A lithium pack lies on the floor of a small robot, and two of these pieces hold it down, one across each half.

- Pack: 34 wide, 18 high, soft-skinned; it must not be pressed by a hard edge.
- Pillars: one on each side of the pack, 41 apart, 20 high, 5.5 across flats, with M3 threads.
- A foam pad, 20 × 12 × 3, is stuck under the middle and touches the pack.
- Force: 15 N upward at the middle, from the squeezed pad and a knock together.
- Free height above the pillars, up to the pack's leads: 7 mm, screw heads included.
- Bare contacts are near, so the piece must not conduct.
- Quantity: 2,000 a year.

A flat, insulating bar is enough, so I laser cut it from 2 mm clear acrylic, without tooling.

The bar is 12 mm wide, like the pad. With 15 N at the middle of a 41 mm span, the moment is 15 × 41/4 = 154 N mm. Divided by 12 × 2²/6 = 8 mm³, that is 19 MPa, against about 70 MPa at which acrylic breaks.

It lies flat on the pillars, 2 mm above the pack, so the 3 mm pad is squeezed by a third and only foam touches the soft skin. The pillars stop the screws from pressing harder.

The length of 53 mm puts each 3.4 mm hole 6 mm from the end, which leaves 4.3 mm of acrylic beyond it. The corners are rounded to 2 mm.

CAD program (CadQuery, mm):

```python
"""Battery strip."""

import cadquery as cq

M3_CLEAR = 3.4
ACRYLIC_T = 2
STRIP_L = 53
STRIP_W = 12
STRIP_HOLES = 41

result = (
    cq.Workplane("XY")
    .box(STRIP_L, STRIP_W, ACRYLIC_T, centered=(True, True, False))
    .edges("|Z")
    .fillet(ACRYLIC_T)
    .faces(">Z")
    .workplane(origin=(0, 0, ACRYLIC_T))
    .pushPoints([(-STRIP_HOLES / 2, 0), (STRIP_HOLES / 2, 0)])
    .hole(M3_CLEAR)
)
```
